- Cross pin between the two side plates of a tape head. The same pin serves as a pivot, a roller axle, a spring anchor and the core of a rubber stop.
- Plates: 4 mm steel, inner faces 80 mm apart, with 8 mm holes in line. Other parts pull the plates together.
- Walls lie flat against the plates' outer faces, so nothing may stand proud.
- What runs on it: bronze sleeves bored 10.0 mm and plastic rollers bored 10.1 mm.
- Load: up to 130 N at the middle.
- Fourteen a machine, 2,800 a year.

At 2,800 a year this wants to be one simple part with no fastener of its own. Since the plates are already pulled together, a pin with a shoulder at each end is trapped by them.

I turn it from free-cutting steel bar and zinc plate it. The middle is 80 mm long and 9.93 mm across, so the sleeves run with 0.07 mm of play. The ends are 7.95 mm across for the 8 mm holes. They are 3.5 mm long in 4 mm plates, so each stops 0.5 mm below the outer face and the walls can close flat. Small 0.3 mm chamfers help them find the holes when the second plate goes on.

With 130 N at the middle the bending is 130 × 80 / 4 = 2.6 N·m, about 27 MPa in a 9.93 mm round.

The part in FreeCAD (millimetres):

```python
"""Stud."""

import FreeCAD as App
import Part
from FreeCAD import Vector

SHEET = 4
INSIDE = 44  # half the room between the walls that lie against the plates
TAPER_IN = INSIDE - SHEET


def turned(*steps, z=0, edge=0.5):
    """Steps of (diameter, length) up the z axis, chamfered at both ends."""
    bottom = z
    cylinders = []
    for d, length in steps:
        cylinders.append(Part.makeCylinder(d / 2, length, Vector(0, 0, z)))
        z += length
    part = cylinders[0].multiFuse(cylinders[1:]).removeSplitter()
    rims = [e for e in part.Edges if min(abs(e.CenterOfMass.z - end) for end in (bottom, z)) < 1e-4]
    return part.makeChamfer(edge, rims)


result = turned((7.95, SHEET - 0.5), (9.93, 2 * TAPER_IN), (7.95, SHEET - 0.5), z=0.5 - INSIDE, edge=0.3)
Part.show(result)
```
